Under a robot's insect lamp a catch tray is twisted on by hand, and its joint to the funnel above must keep out rain and insects. The funnel ends in a flat ring whose opening is 132 mm in diameter. The tray's upper rim is a narrow edge, from 134 to 138 mm in diameter, and may sit 1 mm off centre. With the tray locked, 2 mm remain between rim and funnel. The tray is twisted in or out with its two thumb screws loosened. A hand then holds it up at that same height, and it must sink 1 mm into its catches when let go. The tray is emptied often, outdoors. Forty a year.

The seal must fill 2 mm, yield under a hand's push, and return. Closed-cell EPDM foam does this and takes up no water. A ring 3 mm thick is squeezed by a third when the tray is locked, and its spring also helps to push the tray down into its catches when the hand lets go. Once the tray has sunk 1 mm the gap is 3 mm, and the foam no longer presses: the tray's own weight keeps it there, and the joint seals only when the thumb screws are tightened.

The ring is 130 mm inside and 144 mm outside. The tray's edge presses near its middle, with 2 mm of foam inside and 3 mm outside, so an offset of 1 mm never brings the edge off the foam.

It is laser-cut from self-adhesive sheet and stuck to the funnel, so it stays in place when the tray is taken away to be emptied. A moulded ring would need a tool for 40 simple pieces a year.

CAD program (CadQuery, mm):

```python
"""Tray gasket. Seals the tray's rim to the funnel."""

import cadquery as cq

FOAM = 3
TRAY_D = 150

bore = TRAY_D - 20
outside = TRAY_D - 6

result = cq.Workplane("XY").circle(outside / 2).circle(bore / 2).extrude(-FOAM)
```
